A gear train runs in grease in the side of a robot's wrist fork. It needs a cover, through which one cable also enters. Datum: the bending axis and the fork's machined side face, with x toward the elbow and z outward.

- The face follows a 254 mm radius round the axis and ends at x = 580. The gear pocket's mouth lies 27 mm inside that outline.
- Twelve M8 threads run round the face, 12 mm in from the outline.
- A 36 mm cable tube on the axis, which turns with the wrist, ends at z = 64. A 36 x 52 x 7 lip seal must close round it.
- At x = 276 a screw head turns, up to z = 63.
- The gears stand out of the pocket to z = 44, and their shaft round the tube, 55 mm across, to z = 46.
- The 16 mm cable arrives across the outside. It is held by a clamp with an M12 stud, 18 long, at x = 210, y = -120.
- It is lifted off by hand for service, and gets knocked.
- Three a year.

Weight in the hand and a deep, closed shape point to aluminium. A356 is sand cast round a core: at three a year, a die would never pay.

The hood is 80 mm high with an 8 mm roof, so its inside is at z = 72. That clears the tube's end by 8 mm and the turning screw by 9. Side walls are 10 mm, and the outer edge is rounded to 22 so that knocks glance off.

A lip 12 thick and 27 wide lies on the fork's face and takes the twelve M8. It is milled flat, as this joint keeps the grease in.

On the axis a boss, 76 mm across, hangs from the roof down to z = 52. It is bored for the seal there, so the seal sits 5 mm short of the tube's end. A 38 mm hole above lets the cable into the tube. A second, smaller boss under the roof gives the clamp's M12 enough thread, as 8 mm of aluminium wouldn't.

The model, in CadQuery:

```python
"""Far cover."""

import math
import cadquery as cq

DRAFT, LEAD_IN, DRILL_POINT = 1.5, 1, 140
EDGE_BREAK = 0.5
LIGHT_STOCK = 4
COVER_CLAMP_AT = (210, -120)
COVER_R, COVER_TO, COVER_LIP, COVER_LIP_T, COVER_H, COVER_WALL, COVER_EDGE = 254, 580, 27, 12, 80, 10, 22
COVER_CORNER, COVER_REAR_R, COVER_SCREW_IN = (482, 180, 70), 600, 12
COVER_BOSS_R, COVER_BOSS_FROM = 38, 52  # inside, for the seal on the reducer's tube
COVER_REAR_X = COVER_TO - COVER_REAR_R
TUBE_SEAL = (36, 52, 7)  # inside, outside, depth
SCREW_CLEARANCE, SCREW_COUNTERBORE, SCREW_SINK = 9, 15, 2  # M8
CLAMP_D, CLAMP_PITCH, CLAMP_DRILL, CLAMP_DEPTH = 12, 1.75, 10.25, 21
CLAMP_DRILL_DEPTH = CLAMP_DEPTH + 3 * CLAMP_PITCH


def polar(r, angle, x=0, y=0):
    return x + r * math.cos(math.radians(angle)), y + r * math.sin(math.radians(angle))


def side_outline(inset, z=0):
    """Of the side covers, and inside them of the gear pockets."""
    x, y, r = COVER_CORNER
    # directions in which the straight sides face
    flank = math.degrees(math.atan2(y, x) + math.acos((COVER_R - r) / math.hypot(x, y)))
    rear = math.degrees(
        math.atan2(y, x - COVER_REAR_X) - math.acos((COVER_REAR_R - r) / math.hypot(x - COVER_REAR_X, y))
    )
    middle = (flank + rear) / 2
    big, corner, end = COVER_R - inset, r - inset, COVER_REAR_R - inset
    return (
        cq.Workplane("XY", origin=(0, 0, z))
        .moveTo(*polar(big, -flank))
        .lineTo(*polar(corner, -flank, x, -y))
        .threePointArc(polar(corner, -middle, x, -y), polar(corner, -rear, x, -y))
        .lineTo(*polar(end, -rear, COVER_REAR_X))
        .threePointArc((COVER_TO - inset, 0), polar(end, rear, COVER_REAR_X))
        .lineTo(*polar(corner, rear, x, y))
        .threePointArc(polar(corner, middle, x, y), polar(corner, flank, x, y))
        .lineTo(*polar(big, flank))
        .threePointArc((-big, 0), polar(big, -flank))
        .close()
    )


def drafted(inset, z0, z1, edge):
    """A prism that narrows by the draft from z0 up to z1, where its edge is rounded."""
    return side_outline(inset, z0).extrude(z1 - z0, taper=DRAFT).faces(">Z").edges().fillet(edge)


def boss(r, x, y, z):
    """A boss that narrows by the draft from the cover's top down to z."""
    height = COVER_H - z
    r_end = r - height * math.tan(math.radians(DRAFT))
    return cq.Solid.makeCone(r, r_end, height, cq.Vector(x, y, COVER_H), cq.Vector(0, 0, -1))


def revolved(profile, x=0, y=0):
    """A round body about an upright axis from its (radius, z) profile."""
    return cq.Workplane("XZ", origin=(x, y, 0)).polyline(profile).close().revolve(360, (0, 0), (0, 1))


COVER_SCREWS = [polar(COVER_R - COVER_SCREW_IN, a) for a in (108, 156, 204, 252)]
COVER_SCREWS += [polar(COVER_REAR_R - COVER_SCREW_IN, a, COVER_REAR_X) for a in (8, -8)]
COVER_SCREWS += [
    (x, s * (COVER_R - COVER_SCREW_IN + x * (sum(COVER_CORNER[1:]) - COVER_R) / COVER_CORNER[0]))
    for x in (120, 300, 480)
    for s in (1, -1)
]

casting = drafted(0, -LIGHT_STOCK, COVER_LIP_T, 3).union(drafted(COVER_LIP, 0, COVER_H, COVER_EDGE))

core = (
    drafted(COVER_LIP + COVER_WALL, -LIGHT_STOCK, COVER_H - COVER_WALL + 2, COVER_EDGE - COVER_WALL)
    .cut(boss(COVER_BOSS_R, 0, 0, COVER_BOSS_FROM))
    .cut(boss(16, *COVER_CLAMP_AT, COVER_H - CLAMP_DRILL_DEPTH - 8))
)

# the axis 6 cable comes in here
tube_r, seal_r = TUBE_SEAL[0] / 2 + 1, TUBE_SEAL[1] / 2
seal_top = COVER_BOSS_FROM + TUBE_SEAL[2]
tube_hole = revolved([
    (0, COVER_BOSS_FROM),
    (seal_r + LEAD_IN, COVER_BOSS_FROM),
    (seal_r, COVER_BOSS_FROM + LEAD_IN),
    (seal_r, seal_top),
    (tube_r, seal_top),
    (tube_r, COVER_H - EDGE_BREAK),
    (tube_r + EDGE_BREAK, COVER_H),
    (0, COVER_H),
])

clamp_point = CLAMP_DRILL / 2 / math.tan(math.radians(DRILL_POINT / 2))
clamp_hole = revolved(
    [
        (0, COVER_H),
        (CLAMP_D / 2, COVER_H),
        (CLAMP_D / 2, COVER_H - CLAMP_DEPTH),
        (CLAMP_DRILL / 2, COVER_H - CLAMP_DEPTH),
        (CLAMP_DRILL / 2, COVER_H - CLAMP_DRILL_DEPTH),
        (0, COVER_H - CLAMP_DRILL_DEPTH - clamp_point),
    ],
    *COVER_CLAMP_AT,
)

result = (
    casting.cut(core)
    .cut(side_outline(-10, -LIGHT_STOCK).extrude(LIGHT_STOCK))
    .cut(tube_hole)
    .cut(clamp_hole)
    .copyWorkplane(cq.Workplane("XY", origin=(0, 0, COVER_LIP_T)))
    .pushPoints(COVER_SCREWS)
    .cboreHole(SCREW_CLEARANCE, SCREW_COUNTERBORE, SCREW_SINK)
)
```
